Close the top of a welded sheet cabinet, 700 mm deep and 1900 mm wide, whose walls end level. Its front consists of two towers, each 650 mm wide, with a 600 mm recess between them. Over the recess there is no front wall; the roof is supported there by the towers' side walls, 600 mm apart, and by a duct wall 430 mm behind the front line. The roof is welded to the walls, carries no load but its own weight, and must not flutter or show a raw, wavy edge over the recess. Indoor clean room, 120 a year.

One sheet covers everything: 700 x 1900 mm of 2 mm steel, laser-cut, welded to the walls and painted with the cabinet. At about 21 kg, two people can place it.

The only weak place is the free front edge over the recess, which spans 600 mm between the towers' side walls, 430 mm in front of the duct wall. A 14 mm lip folded down there stiffens the edge and hides the cut. Over the towers the sheet stays flat, because it lies on their front walls.

The lip is 598 mm long, so it drops between the towers with 1 mm to spare at each side. Those two gaps run 8 mm into the sheet, past the bend, so that the fold does not tear at its ends.

CAD program (CadQuery, mm):

```python
"""Cabinet roof."""

import cadquery as cq

SHEET = 2

WIDTH = 1900
CABINET_DEPTH = 700
TOWER = 650
FAR_TOWER = WIDTH - TOWER
SEAM = 1
WALL = 2 * SHEET  # half the depth of the gaps beside the lip
ROOF_LIP = 14

front, lip = CABINET_DEPTH / 2, FAR_TOWER - TOWER - 2 * SEAM

# A flat blank about its middle, its outer face on z = 0
roof = cq.Workplane("XY").rect(CABINET_DEPTH, WIDTH).extrude(-SHEET)

notch = (
    cq.Workplane("XY")
    .center(front - WALL, 0)
    .rect(2 * WALL, FAR_TOWER - TOWER)
    .extrude(-SHEET)
)

# The inside radius is one thickness
folded_lip = (
    cq.Workplane("XZ")
    .moveTo(0, 0)
    .lineTo(front - 2 * SHEET, 0)
    .tangentArcPoint((2 * SHEET, -2 * SHEET), relative=True)
    .lineTo(front, -ROOF_LIP)
    .lineTo(front - SHEET, -ROOF_LIP)
    .lineTo(front - SHEET, -2 * SHEET)
    .tangentArcPoint((-SHEET, SHEET), relative=True)
    .lineTo(0, -SHEET)
    .close()
    .extrude(lip / 2, both=True)
)

result = roof.cut(notch).union(folded_lip)
```
